A spray head slides sideways on one main rod. A second, thinner rod keeps it from turning, and this bush runs on that second rod.

1. Rod: hardened steel, 10.47 mm across, fixed; the bush travels 100 mm each way at 200 mm/s.
2. It sits in a 4.76 mm steel arm, in an upright slot 16.2 mm wide that lets its centre move 2 mm up and down. It must stay free to float there, because the two rods are never quite parallel.
3. Sideways load up to about 100 N if the head is caught.
4. It runs without grease, in grass dust, paint mist and water.
5. A mechanic must be able to change it in the field; 100 a year.

Dry running in wet dirt points to acetal: it slides on hardened steel without grease and hardly swells in water. Bronze would want oil, which holds grit. At 100 N on a 10.7 mm bore 11 mm long, the pressure is 0.85 MPa.

The bore has 0.23 mm of play on the rod, so a little dried paint doesn't jam it. Outside it is 16 mm, an easy fit in the slot's width. A press fit would stop it floating, so I hold it loosely between a 22 mm flange on one side of the arm and a standard 16 mm circlip on the other. The clip's groove starts 5.16 mm from the flange and is 0.1 mm wider than the clip, which leaves 0.5 mm of play on the arm.

With the guide rod drawn out and the clip off, the bush pushes out. All of it is turned from bar in one setting, without a mould.

The model, in build123d:

```python
"""Guide bush."""

from build123d import *

PLATE = 4.76
GUIDE_D = 10.5
BUSH_CLIP = (15.2, 1, 2.2, 3.7)  # DIN 471 16 x 1: groove, thickness, width, lug


def outline(*corners):
    """A polygon; a corner's third number is its radius."""
    points = [c[:2] for c in corners]
    if sum(a[0] * b[1] - a[1] * b[0] for a, b in zip(points, points[1:] + points[:1])) < 0:
        points.reverse()
    with BuildSketch() as shape:
        Polygon(*points, align=None)
        for corner in corners:
            if len(corner) == 3:
                fillet(shape.vertices().sort_by_distance((*corner[:2], 0))[0], corner[2])
    return shape.sketch


def spun(*corners):
    """A body of revolution about Z from corners (radius, z)."""
    return revolve(Plane.XZ * outline(*corners), Axis.Z, mode=Mode.PRIVATE)


GUIDE_BUSH = (GUIDE_D + 0.2, 16, 22, 9)  # bore, outside, flange, length
BUSH_GROOVE = (PLATE + 0.4, PLATE + 0.4 + BUSH_CLIP[1] + 0.1)

bore, r, flange, groove, (start, end) = *[d / 2 for d in (*GUIDE_BUSH[:3], BUSH_CLIP[0])], BUSH_GROOVE
with BuildPart() as bush:
    add(spun((bore, -2), (flange, -2), (flange, 0), (r, 0), (r, start), (groove, start), (groove, end), (r, end), (r, GUIDE_BUSH[3]), (bore, GUIDE_BUSH[3])))

result = bush.part
```
